Sheet for the rotor core of a ten-pole servo motor. Seventy make a core 35 mm long, so 700,000 are needed a year.
- Shaft: 20 mm, with a keyway 4 mm wide and 1.5 deep. The core slides on and is bonded; the keyway must take the torque if the bond fails.
- Magnets: ten, glued to the outside. Inner radius 17.5 mm, thickness 2.7, each covering 29.5° of its 36°. They need to be kept evenly spaced while the glue sets.
- Field: about 1.0 T over a pole roughly 10 mm wide; half of each pole's flux returns through the sheet on either side.
- 3.82 N m peak, 6000 rpm.
- The magnets' seat must run true to the bore, as the running gap is only 0.5 mm.

Seventy sheets in 35 mm means 0.5 mm strip, and the quantity means a press tool. I use M400-50A electrical steel, coated with bonding varnish, so a stack bakes into one solid core.

Between the 20.05 mm bore and the 35 mm outside there is 7.5 mm of steel. Half a pole's flux needs 5 mm at 1.0 T, so the sheet works at about 0.7 T, far from saturation.

A tab 3.9 mm wide and 1.4 deep reaches into the keyway. At peak torque the whole core puts 3.82 / 0.0092 = 415 N on it, or 5.9 N a sheet.

Ten nibs, 1.8 mm wide and 0.8 high, stand between the magnets. The space there is 1.99 mm at the seat, so each magnet has about 0.1 mm of play on either side. The nibs are low, so they carry little flux from one magnet to the next.

Bore, tab and rim are cut in one stroke, which keeps them true to each other.

The model, in FreeCAD:

```python
"""Rotor lamination."""

import FreeCAD as App
import Part
from FreeCAD import Vector

POLES = 10
SHEET = 0.5
SLOT_R = 0.25
CORE_D, CORE_SEAT, BOND = 35, 20, 0.05
NIB_W = 1.8
NIB_H = 0.8
KEY_W = 4
TAB_DEEP, TAB_PLAY = 1.5, 0.1

ORIGIN = Vector(0, 0, 0)
AXIS = Vector(0, 0, 1)


def rounded_plate(length, width, x):
    """Sheet-thick rectangle with rounded corners, centred on (x, 0)."""
    plate = Part.makeBox(length, width, SHEET, Vector(x - length / 2, -width / 2, 0))
    corners = [e for e in plate.Edges if e.BoundBox.ZLength > SHEET / 2]
    return plate.makeFillet(SLOT_R, corners)


# the core's seam lies under the first nib
core = Part.makeCylinder(CORE_D / 2, SHEET).rotated(ORIGIN, AXIS, 180 / POLES)

# nibs between the magnets
nib = rounded_plate(2 * NIB_H, NIB_W, CORE_D / 2)
nibs = [nib.rotated(ORIGIN, AXIS, (180 + 360 * i) / POLES) for i in range(POLES)]
lamination = core.multiFuse(nibs).removeSplitter()

lamination = lamination.cut(Part.makeCylinder((CORE_SEAT + BOND) / 2, SHEET))

# the tab that drives the shaft
tab = rounded_plate(2 * (TAB_DEEP - TAB_PLAY), KEY_W - TAB_PLAY, CORE_SEAT / 2)
lamination = lamination.fuse(tab).removeSplitter()

result = lamination
Part.show(result)
```
